This piece is both the airframe and the circuit carrier of a 12 g indoor quadcopter; we need 200,000 a year. From its centre, with the nose toward -y, the motor axes stand at x and y = ±18 mm. Each motor holder has a 7.2 mm spigot with ribs to 7.49 mm, and two hooks across the diagonal, 2.6 mm wide and reaching 4.2 mm from the axis. The cover's side skirts hang just outside x = ±8.4 mm for 4.4 mm either side of centre. Its four hooks come down near x = ±11.6, y = ±9.6 mm and must catch under an edge 1 mm below the top face. Inside its nose there is room to y = -14.2 mm. A switch with two 0.74 mm pegs, 3 mm apart, sits at y = 12.5 mm, under a charge socket that ends at 14.4 mm. The cell's two AWG 26 leads are soldered in at (-3.6, -11.1) and (5.2, 9.1) mm, and a wire antenna, 0.5 mm over its insulation, at (4.2, -10.8) mm. In a crash one motor may take 5.9 N.

The arms set the material. FR4 is stiff enough at 1 mm and carries the circuit as well, so one etched and routed board does both jobs.

Each arm is two 1.2 mm rails with a slot between them, 3.9 mm wide at the waist, and the cover's hooks drop through it. In a crash 5.9 N acts 13.5 mm from the slot's inner end, on 2 x 1.2 x 1²/6 = 0.4 mm³. That is about 200 MPa, against roughly 350 MPa at break along the glass weave. At 45° to the weave FR4 keeps little more than half of that, which this crash would use up. So the boards must lie at 45° in their panel, with the glass running along the arms.

The rings are 11.7 mm across and run out to a point. Their 7.4 mm holes grip the spigot's ribs by 0.09 mm, and a 2.8 mm keyway lets the hooks through and stops the holder turning. Notches at x = ±8.3 mm take the skirts. The nose tongue ends at 13.6 mm and the tail tongue at 14.4 mm, so a reversed cover's nose won't go over the tail and its socket. Inside corners are rounded for the router, mostly at 0.6 mm. The switch pegs get 0.9 mm holes, and three more holes take the cell's leads and the antenna.

The part in FreeCAD (millimetres):

```python
"""Frame board."""

import math
import FreeCAD as App
import Part
from FreeCAD import Vector

MOTOR_OFFSET = 18  # each rotor axis from both centre lines
ARM = MOTOR_OFFSET * math.sqrt(2)
BOARD_T = 1.0
BODY_HALF_W, FLANK_HALF_L = 8.3, 4.6  # the flanks that the canopy's skirts lie against
NOSE_TONGUE, TONGUE_HALF_W = 13.6, 5.2
TAIL_TONGUE = 14.4  # with its socket it stands in the way of a reversed canopy's nose
WAIST_U, WAIST_HALF_W, WAIST_R = 16, 3.15, 22  # narrowest place of an arm, and the radius of its edges
RAIL_W = 1.2
SLOT_FROM, SLOT_END_R = 12, 4.9
RING_R = 5.85
TIP_OUT, TIP_HALF_W, TIP_R, TIP_ANGLE = 7.6, 0.7, 1.2, 60  # the point leaves the ring at this angle from the arm
RING_HOLE, KEYWAY_W, KEYWAY_OUT = 7.4, 2.8, 4.45
ROUTED_R = 0.6
MINUS_PAD = (-3.6, -11.1)
PLUS_PAD = (5.2, 9.1)
CELL_LEAD_HOLE = 0.9
ANTENNA_PAD = (4.2, -10.8)
ANTENNA_HOLE = 0.4
SWITCH_Y = 12.5
PEG_PITCH = 3
PEG_HOLE = 0.9

ORIGIN, X, Y, Z = Vector(0, 0, 0), Vector(1, 0, 0), Vector(0, 1, 0), Vector(0, 0, 1)
HUB = Vector(ARM, 0, 0)
WAIST_C = Vector(WAIST_U, WAIST_HALF_W + WAIST_R, 0)


def line(a, b):
    return Part.LineSegment(a, b).toShape()


def arc(centre, a, b):
    """The shorter arc from a to b."""
    middle = centre + ((a - centre) + (b - centre)).normalize() * (a - centre).Length
    return Part.Arc(a, middle, b).toShape()


def toward(centre, point, radius):
    """The point of a circle that lies in the direction of another point."""
    return centre + (point - centre).normalize() * radius


def meet(c1, r1, c2, r2):
    """Where two circles cross, on the left of the way from c1 to c2."""
    d = (c2 - c1).Length
    along = (c2 - c1).normalize()
    a = (d**2 + r1**2 - r2**2) / (2 * d)
    return c1 + along * a + Vector(-along.y, along.x, 0) * math.sqrt(r1**2 - a**2)


def flip(p):
    return Vector(p.x, -p.y, 0)


def mirrored(edges, normal):
    return [e.mirror(ORIGIN, normal) for e in edges]


def turned(edges, angle):
    return [e.rotated(ORIGIN, Z, angle) for e in edges]


def face(edges):
    return Part.Face(Part.Wire(Part.sortEdges(edges)[0]))


def arm_outline(left_root, right_root):
    """Edges of an arm along X, from one root point round its tip to the other."""
    neck_c = meet(HUB, RING_R + 2, WAIST_C, WAIST_R - 2)
    neck_waist = toward(WAIST_C, neck_c, WAIST_R)
    neck_ring = toward(HUB, neck_c, RING_R)

    ring_u, ring_v = RING_R * math.cos(math.radians(TIP_ANGLE)), RING_R * math.sin(math.radians(TIP_ANGLE))
    ring_point = HUB + Vector(ring_u, ring_v, 0)
    tip = HUB + Vector(TIP_OUT, TIP_HALF_W, 0)
    along = (tip - ring_point).normalize()
    # the tip's side cuts through the ring and comes out of it here
    ring_exit = ring_point - along * (2 * (ring_point - HUB).dot(along))
    setback = TIP_R * math.tan(math.acos(-along.y) / 2)
    tip_side = tip - along * setback
    tip_end = tip - Y * setback

    half = [
        arc(neck_c, neck_waist, neck_ring),
        arc(HUB, neck_ring, ring_exit),
        line(ring_exit, tip_side),
        arc(tip_end - X * TIP_R, tip_side, tip_end),
    ]
    return half + mirrored(half, Y) + [
        line(tip_end, flip(tip_end)),
        arc(WAIST_C, left_root, neck_waist),
        arc(flip(WAIST_C), right_root, flip(neck_waist)),
    ]


def arm_openings():
    # slot
    rail_r = WAIST_R + RAIL_W
    inner_u = SLOT_FROM + ROUTED_R
    inner_v = WAIST_C.y - math.sqrt((rail_r + ROUTED_R)**2 - (inner_u - WAIST_U)**2)
    inner_c = Vector(inner_u, inner_v, 0)
    outer_c = meet(HUB, SLOT_END_R + ROUTED_R, WAIST_C, rail_r + ROUTED_R)
    start = Vector(SLOT_FROM, inner_v, 0)
    inner_rail = toward(WAIST_C, inner_c, rail_r)
    outer_rail = toward(WAIST_C, outer_c, rail_r)
    end = toward(HUB, outer_c, SLOT_END_R)
    half = [
        arc(inner_c, start, inner_rail),
        arc(WAIST_C, inner_rail, outer_rail),
        arc(outer_c, outer_rail, end),
    ]
    slot = face(half + mirrored(half, Y) + [line(start, flip(start)), arc(HUB, end, flip(end))])

    # seat
    w, r = KEYWAY_W / 2, 0.5
    v = math.sqrt((RING_HOLE / 2)**2 - w**2)
    edges = []
    for side in (1, -1):
        def at(x, y):
            return HUB + Vector(side * x, side * y, 0)

        edges += [
            arc(HUB, at(w, -v), at(w, v)),
            line(at(w, v), at(w, KEYWAY_OUT - r)),
            arc(at(w - r, KEYWAY_OUT - r), at(w, KEYWAY_OUT - r), at(w - r, KEYWAY_OUT)),
            line(at(w - r, KEYWAY_OUT), at(r - w, KEYWAY_OUT)),
            arc(at(r - w, KEYWAY_OUT - r), at(r - w, KEYWAY_OUT), at(-w, KEYWAY_OUT - r)),
            line(at(-w, KEYWAY_OUT - r), at(-w, v)),
        ]
    return [slot, face(edges)]


def board_outline():
    turn = App.Rotation(Z, 45)
    back = App.Rotation(Z, -45)
    r = ROUTED_R

    # corner between the tongue and an arm
    waist_c = turn.multVec(WAIST_C)
    x = TONGUE_HALF_W + r
    tongue_c = Vector(x, waist_c.y - math.sqrt((WAIST_R - r)**2 - (x - waist_c.x)**2), 0)
    tongue_arm = toward(waist_c, tongue_c, WAIST_R)
    tongue_side = Vector(TONGUE_HALF_W, tongue_c.y, 0)

    # corner between the flank's notch and an arm
    waist_c = turn.multVec(flip(WAIST_C))
    y = FLANK_HALF_L + r / 2
    flank_c = Vector(waist_c.x - math.sqrt((WAIST_R + r / 2)**2 - (y - waist_c.y)**2), y, 0)
    flank_arm = toward(waist_c, flank_c, WAIST_R)
    flank_end = Vector(flank_c.x, FLANK_HALF_L, 0)

    notch_side = Vector(BODY_HALF_W, FLANK_HALF_L - r, 0)
    notch_end = Vector(BODY_HALF_W + r, FLANK_HALF_L, 0)
    corners = [
        arc(tongue_c, tongue_side, tongue_arm),
        arc(flank_c, flank_arm, flank_end),
        line(flank_end, notch_end),
        arc(Vector(BODY_HALF_W + r, FLANK_HALF_L - r, 0), notch_end, notch_side),
    ]
    corners += mirrored(corners, X)
    edges = corners + turned(corners, 180)

    # the tongue is on the left of two arms and on the right of the other two
    tongue_root, flank_root = back.multVec(tongue_arm), back.multVec(flank_arm)
    arm = arm_outline(tongue_root, flank_root)
    other_arm = arm_outline(flip(flank_root), flip(tongue_root))
    edges += turned(arm, 45) + turned(other_arm, 135) + turned(arm, 225) + turned(other_arm, 315)

    for side in (1, -1):
        edges.append(line(Vector(side * BODY_HALF_W, -notch_side.y, 0), Vector(side * BODY_HALF_W, notch_side.y, 0)))
    w = TONGUE_HALF_W
    for way, length in ((1, TAIL_TONGUE), (-1, NOSE_TONGUE)):
        shoulder, end = way * (length - r), way * length
        for side in (1, -1):
            edges += [
                line(Vector(side * w, way * tongue_side.y, 0), Vector(side * w, shoulder, 0)),
                arc(Vector(side * (w - r), shoulder, 0), Vector(side * w, shoulder, 0), Vector(side * (w - r), end, 0)),
            ]
        edges.append(line(Vector(w - r, end, 0), Vector(r - w, end, 0)))
    return face(edges)


def hole(x, y, diameter):
    return Part.makeCylinder(diameter / 2, BOARD_T + 2, Vector(x, y, -1))


board = board_outline().extrude(Z * BOARD_T)

cuts = []
for opening in arm_openings():
    cutter = opening.extrude(Z * (BOARD_T + 2))
    cutter.translate(Vector(0, 0, -1))
    cuts += [cutter.rotated(ORIGIN, Z, angle) for angle in (45, 135, 225, 315)]
cuts += [hole(x, SWITCH_Y, PEG_HOLE) for x in (PEG_PITCH / 2, -PEG_PITCH / 2)]
cuts += [hole(x, y, CELL_LEAD_HOLE) for x, y in (MINUS_PAD, PLUS_PAD)]
cuts.append(hole(*ANTENNA_PAD, ANTENNA_HOLE))

result = board.cut(cuts)
Part.show(result)
```
